- Folding arm of a quadcopter: carries a geared rotor and hides its wires. 400,000 a year.
- Datum (mm): hinge axis, x toward the rotor, z from the ground.
- Hinge: a fork with faces at z 21.05 and 29.5, and a post 5.0 across, 4.8 at its top. The arm folds 133° clockwise seen from above; the other way a buttress stops it, 6.5 behind the axis at +y.
- Rotor shaft at x 41.5; its upper ball bearing, 5 × 2.5, sits at z 40 to 42.5.
- Below that bearing: a gear 20 across, up to z 34.6, and a carrier 26.1 across, seated at z 29.4 by its two screws and at z 31 on its outer rim, with a 10.2 motor sleeve at x 30.1.
- A foot closes the underside at z 22.2, with 1.4 screws at x 20 and (38.4, ±11.4). Its detent spring, 9.6 to 10.5 wide, lies between the beam's walls from x 5.2 outward, up to z 23.3.
- A lamp shines outward over ±37°, z 22.2 to 28.
- Four leads, up to 0.7 thick with a 9.9 plug already on, leave upward beside the post.
- Lift 0.59 N; knocks and falls.

Beam, gear housing and bearing neck are one ABS moulding, so the hinge and the upper bearing can't shift against each other. All its rooms are cored from below, where the foot closes them, and the lamp's window is open at its lower edge.

The beam is 13 mm wide. In the fork it is 8.2 mm deep, which leaves 0.25 mm of play. Lift bends it by only 0.59 × 41.5 = 24 mN m; falls are the harder case, so the side walls grow from 1.0 to 1.5 mm where they leave the fork. A square heel on the +y side meets the buttress.

The drum is 28.4 mm across and takes the carrier inside 1 mm walls. The bearing's bore is 4.98 mm, a light press fit. The plug can't pass beside the post, so a gap at least 1.2 mm wide in the root lets the leads in sideways. A rib ties the wall beside that gap to the eye.

The model, in FreeCAD:

```python
"""Arm A."""

import FreeCAD as App
import Part
from FreeCAD import Vector
from math import cos, radians, sin, sqrt, tan

THIN = 1.0
DRAFT = 1
ARM_L = 41.5
STUB_HALF = 7.8
POST_R = 2.5
POST_TOP_R = 2.4
ROOT_X, ROOT_WALL = 24, 1.5  # the arm's side walls run at full depth up to the foot, and are thickest where they leave the fork
BEAM_HALF, FOOT_Z, ARM_Z0, ARM_Z1 = 6.5, 21.2, 22.2, 29.4
HEEL_R = 0.53  # leaves just enough room for the top fillet after the draft
DRUM_R, TUBE_X, TUBE_R, POD_Z, LID_Z, LID_R = 14.2, 28.5, 6.25, 37, 36.5, 11.7
CREASE_R = 0.02  # where the drum meets the motor tube
LID_HOLE_R, LID_HOLE_CIRCLE = 1.7, 6.8
NECK_R, NECK_Z = 3.7, 43.5
WINDOW_ANGLE, WINDOW_Z = 37, 28
EYE_R, LEAD_R, LEAD_GAP, LEAD_GAP_ANGLE = 3.55, 4.55, 1.2, 205
BRIDGE_Z = 24.1  # the leads pass under this rib on their way to the exit
BEAM_SCREW_X = 20
POD_SCREW_R, POD_SCREW_ANGLE = 11.8, 105
POD_SCREWS = [(ARM_L + POD_SCREW_R * cos(radians(POD_SCREW_ANGLE)), side * POD_SCREW_R * sin(radians(POD_SCREW_ANGLE))) for side in (1, -1)]
BOSS_Z = ARM_Z0 + 1.5  # top of the foot's screw bosses
MOTOR_FACE_Z = 30.6
BEARING_R = 2.5
BEARING_W = 2.5
SEAT_R = BEARING_R - 0.01
UPPER_BEARING_Z = NECK_Z - 1 - BEARING_W
SMALL = 1.4

ORIGIN, UP = Vector(0, 0, 0), Vector(0, 0, 1)
ROTOR = Vector(ARM_L, 0, 0)


def outline(corners, inset=0.0):
    """A wire round counterclockwise corners (x, y) or (x, y, radius), moved inward by the inset."""
    points = [Vector(c[0], c[1], 0) for c in corners]
    turns = []
    for i, corner in enumerate(corners):
        a = (points[i] - points[i - 1]).normalize()
        b = (points[(i + 1) % len(points)] - points[i]).normalize()
        tip = points[i] + (b - a) * (inset / a.cross(b).z)
        r = corner[2] - inset if len(corner) > 2 else 0
        half = a.getAngle(b) / 2
        middle = tip + (b - a).normalize() * (r / cos(half) - r)
        turns.append((tip - a * (r * tan(half)), middle, tip + b * (r * tan(half))))
    edges = []
    for i, (start, middle, end) in enumerate(turns):
        last = turns[i - 1][2]
        if last.distanceToPoint(start) > 1e-6:
            edges.append(Part.LineSegment(last, start).toShape())
        if start.distanceToPoint(end) > 1e-6:
            edges.append(Part.Arc(start, middle, end).toShape())
    return Part.Wire(edges)


def pod_outline(drum_r, tube_r, r, inset=0.0):
    """The drum with the motor tube on its inboard side, rounded by r where they meet."""
    y = tube_r + r
    x = -sqrt((drum_r + r) ** 2 - y ** 2)
    away = Vector(x, y, 0).normalize()
    drum, tube = drum_r - inset, tube_r - inset
    on_drum = ROTOR + away * drum
    middle = ROTOR + Vector(x, y, 0) - (away + Vector(0, 1, 0)).normalize() * (r + inset)
    on_tube = Vector(ARM_L + x, tube, 0)
    end = Vector(TUBE_X, tube, 0)

    def across(p):
        return Vector(p.x, -p.y, 0)

    curves = [
        Part.Arc(across(on_drum), Vector(ARM_L + drum, 0, 0), on_drum),
        Part.Arc(on_drum, middle, on_tube),
        Part.LineSegment(on_tube, end),
        Part.Arc(end, Vector(TUBE_X - tube, 0, 0), across(end)),
        Part.LineSegment(across(end), across(on_tube)),
        Part.Arc(across(on_tube), across(middle), across(on_drum)),
    ]
    return Part.Wire([c.toShape() for c in curves])


def loft(first, last, z0, z1):
    return Part.makeLoft([first.translated(UP * z0), last.translated(UP * z1)], True, True)


def drafted(corners, z0, z1, draft=DRAFT):
    """An outline drawn from z0 to z1, up or down, narrowing by the draft as it goes."""
    return loft(outline(corners), outline(corners, abs(z1 - z0) * tan(radians(draft))), z0, z1)


def drafted_pod(drum_r, tube_r, r, z0, z1, draft=DRAFT):
    inset = abs(z1 - z0) * tan(radians(draft))
    return loft(pod_outline(drum_r, tube_r, r), pod_outline(drum_r, tube_r, r, inset), z0, z1)


def post(r, z0, z1, draft=DRAFT, x=0, y=0):
    """A round boss or core pin of radius r at z0, narrowing toward z1."""
    base, direction, length = Vector(x, y, z0), Vector(0, 0, z1 - z0), abs(z1 - z0)
    if draft:
        return Part.makeCone(r, r - length * tan(radians(draft)), length, base, direction)
    return Part.makeCylinder(r, length, base, direction)


def turned(*points):
    """A profile of (radius, z) points, revolved about z."""
    profile = Part.makePolygon([Vector(r, 0, z) for r, z in points + points[:1]])
    return Part.Face(profile).revolve(ORIGIN, UP, 360)


def rect(x0, x1, y0, y1):
    return [(x0, y0), (x1, y0), (x1, y1), (x0, y1)]


def polar(r, angle):
    return (r * cos(radians(angle)), r * sin(radians(angle)))


def top_edges(shape, z):
    return [e for e in shape.Edges if e.CenterOfMass.z > z - 0.01]


# Round about the eye, but for the square heel on one side
beam_outline = [(-BEAM_HALF, -BEAM_HALF, BEAM_HALF), (ARM_L, -BEAM_HALF), (ARM_L, BEAM_HALF), (-BEAM_HALF, BEAM_HALF, HEEL_R)]

# The inside of the beam, whose side walls swell where they leave the fork
thin, thick = BEAM_HALF - THIN, BEAM_HALF - ROOT_WALL
swell = [(1.5, thin), (4, thick), (STUB_HALF + 2, thick), (ROOT_X - 1, thin), (ARM_L, thin)]
beam_room = [(-thin, -thin, thin)] + [(x, -y) for x, y in swell] + swell[::-1] + [(-thin, thin, 0.5)]

pod = drafted_pod(DRUM_R, TUBE_R, CREASE_R, ARM_Z0, POD_Z)
pod = pod.makeFillet(0.8, top_edges(pod, POD_Z))
pod = pod.cut(drafted_pod(LID_R, TUBE_R - 1.9, 1.5, POD_Z, LID_Z, 15))
pod = pod.fuse(post(NECK_R, LID_Z, NECK_Z, x=ARM_L))

# The root bears on the lower cheek, and runs out on a slope at the foot
slope = Part.makePolygon([Vector(x, -10, z) for x, z in [(-10, FOOT_Z), (ROOT_X - 0.6, FOOT_Z), (ROOT_X, ARM_Z0), (-10, ARM_Z0), (-10, FOOT_Z)]])
root = drafted(beam_outline, FOOT_Z, ARM_Z0, 0).cut(drafted(beam_room, FOOT_Z, ARM_Z0, 0))
root = root.common(Part.Face(slope).extrude(Vector(0, 20, 0)))

# All that is cored out of the arm from below
lead_gap = drafted(rect(LEAD_R, BEAM_HALF + 1, -LEAD_GAP / 2 - 0.1, LEAD_GAP / 2 + 0.1), FOOT_Z, ARM_Z1, 0.7)
window = drafted([(0, 0), polar(25, -WINDOW_ANGLE), polar(25, WINDOW_ANGLE)], ARM_Z0, WINDOW_Z)
bearing_seat = turned((0, LID_Z - THIN), (BEARING_R + 0.4, LID_Z - THIN), (BEARING_R + 0.12, LID_Z - THIN + 0.3), (BEARING_R + 0.06, UPPER_BEARING_Z - 0.3),
                      (SEAT_R, UPPER_BEARING_Z), (SEAT_R, UPPER_BEARING_Z + BEARING_W), (0, UPPER_BEARING_Z + BEARING_W))
hollows = [
    drafted(beam_room, ARM_Z0, ARM_Z1 - THIN),
    lead_gap.rotated(ORIGIN, UP, LEAD_GAP_ANGLE),  # the harness, with its plug on, is laid into the lead exit through this gap
    drafted_pod(DRUM_R - THIN, TUBE_R - THIN, CREASE_R, ARM_Z0, LID_Z - THIN),
    window.translated(ROTOR),
    bearing_seat.translated(ROTOR),
]

shell = drafted(beam_outline, ARM_Z0, ARM_Z1)
shell = shell.makeFillet(0.4, top_edges(shell, ARM_Z1))
shell = shell.fuse([pod, root]).removeSplitter()
shell = shell.cut(hollows)

seat = drafted(rect(DRUM_R - 2, DRUM_R - THIN / 2, -0.55, 0.55), LID_Z - THIN, MOTOR_FACE_Z + 0.4)  # third seat for the carrier
additions = [seat.translated(ROTOR)]
# bosses beside the gear, against which the carrier is screwed
boss = drafted([(POD_SCREW_R - 1.5, -1.5, 1.5), (DRUM_R - 0.65, -1.5), (DRUM_R - 0.65, 1.5), (POD_SCREW_R - 1.5, 1.5, 1.5)], LID_Z - THIN, ARM_Z1, 0.6)
for side in (1, -1):
    additions.append(boss.rotated(ORIGIN, UP, side * POD_SCREW_ANGLE).translated(ROTOR))
shell = shell.fuse(additions).removeSplitter()

cuts = [
    post(BEARING_R - 0.3, NECK_Z, NECK_Z - 1, 0, x=ARM_L),
    post(0.4, NECK_Z, NECK_Z - 0.2, 15, x=ARM_L + NECK_R - 0.8),  # one dimple on top of the neck marks arm A. The propeller that belongs there bears as many.
    post(2.5, LID_Z, LID_Z - THIN, x=TUBE_X),
]
for angle in range(30, 390, 60):
    x, y = polar(LID_HOLE_CIRCLE, angle)
    cuts.append(post(LID_HOLE_R, LID_Z, LID_Z - THIN, x=ARM_L + x, y=y))
for x, y in POD_SCREWS:
    cuts.append(post(0.4 * SMALL, ARM_Z1, ARM_Z1 + 4.2, 0, x=x, y=y))
shell = shell.cut(cuts)

# Eye with its three ribs, lead exit and screw boss
additions = [post(EYE_R + 0.05, ARM_Z1 - THIN, FOOT_Z, 0.6)]
for angle, reach in ((55, BEAM_HALF + 0.2), (135, BEAM_HALF + 1.7), (180, BEAM_HALF - 0.4)):
    rib = drafted(rect(EYE_R - 0.5, reach, -0.7, 0.7), ARM_Z1 - THIN, ARM_Z0 + 0.2, 0.6)
    additions.append(rib.rotated(ORIGIN, UP, angle))
additions.append(drafted([(1, -3), (1, -6), (5.9, -6), (2.7, -1.8)], ARM_Z1 - THIN, BRIDGE_Z, 0.6))  # ties the wall with the gap to the eye
additions.append(post(1.55, ARM_Z1 - THIN, BOSS_Z, x=BEAM_SCREW_X))
shell = shell.fuse(additions).removeSplitter()

bore = turned((0, FOOT_Z), (POST_R + 0.35, FOOT_Z), (POST_R + 0.1, FOOT_Z + 0.3), (POST_TOP_R + 0.13, ARM_Z1 - THIN), (POST_TOP_R + 0.13, ARM_Z1), (0, ARM_Z1))
r0, r1, inset = EYE_R + 0.15, BEAM_HALF - THIN - 0.15, THIN * tan(radians(DRAFT))
lead_exit = turned((r0, ARM_Z1), (r1, ARM_Z1), (r1 - inset, ARM_Z1 - THIN), (r0 + inset, ARM_Z1 - THIN))
lead_exit = lead_exit.common(drafted([(0, 0), polar(12, LEAD_GAP_ANGLE - 9), polar(12, 279)], ARM_Z1, ARM_Z1 - THIN))
shell = shell.cut([bore, lead_exit, post(0.4 * SMALL, BOSS_Z, ARM_Z1 - THIN, 0, x=BEAM_SCREW_X)])

result = shell.removeSplitter()
Part.show(result)
```
